This part closes the top of a robot's torso, a sheet-metal box 288 mm wide and 148 mm deep, and carries the operator's laptop, which is 255 mm deep and weighs 2.3 kg. Measured back from the box's front face, the laptop's front edge is at -36 mm and its two foot strips, 3 mm high, 220 mm long and centred, are at 14 and 199 mm; the box offers M4 nuts 122 mm either side of centre, at 35 and 113 mm. A hand may press with 20 N above the rear feet, the laptop must not slide off backwards when its lid is pushed, and two panels a year are made for indoor use.

The rear feet stand 51 mm behind the box, so the lid has to become a shelf. I run it 223 mm back from the front face, at the box's full width. With its lid open at the rear, some 60 % of the laptop rests there, and with the hand's push that makes about 34 N on the overhang. In 1.5 mm sheet, 288 mm wide, this is 34 × 51 / 108 = 16 MPa, so no brackets are needed.

The rear edge is folded up as a fence, 10 mm high overall. Its inner face is 2.5 mm behind the laptop, and it rises 8.5 mm above the shelf, enough to catch the case above its feet. The fold also stiffens the free edge.

5052 aluminium takes the 1.5 mm inside radius without cracking. One laser cut and one bend make the part, with no tooling. Four 4.5 mm holes give the M4 screws some play, and the front corners are rounded by 2 mm.

The model, in CadQuery:

```python
"""Top panel. y = 0 lies 60 mm behind the box's front face, and +y points to the rear; the underside is z = 0."""

import cadquery as cq

TORSO_W = 288
TORSO_FRONT = -60
SHELF_T, SHELF_R, SHELF_BACK, SHELF_LIP = 1.5, 1.5, 163, 10  # the top panel reaches under all the laptop's feet, and ends in a fence
PANEL_SCREW_X = 122
LID_SCREW_Y = (-25, 53)


def both(half):
    return -half, half


LID_SCREWS = [(x, y) for x in both(PANEL_SCREW_X) for y in LID_SCREW_Y]
SHELF_BEND = SHELF_BACK - SHELF_T - SHELF_R

panel = (
    cq.Workplane("YZ")
    .moveTo(TORSO_FRONT, 0)
    .lineTo(SHELF_BEND, 0)
    .tangentArcPoint((SHELF_BACK, SHELF_R + SHELF_T), relative=False)
    .lineTo(SHELF_BACK, SHELF_LIP)
    .lineTo(SHELF_BACK - SHELF_T, SHELF_LIP)
    .lineTo(SHELF_BACK - SHELF_T, SHELF_R + SHELF_T)
    .tangentArcPoint((SHELF_BEND, SHELF_T), relative=False)
    .lineTo(TORSO_FRONT, SHELF_T)
    .close()
    .extrude(TORSO_W / 2, both=True)
    .edges("|Z")
    .edges("<Y")
    .fillet(2)
)

screw_holes = cq.Workplane("XY").pushPoints(LID_SCREWS).circle(4.5 / 2).extrude(SHELF_T)

result = panel.cut(screw_holes)
```
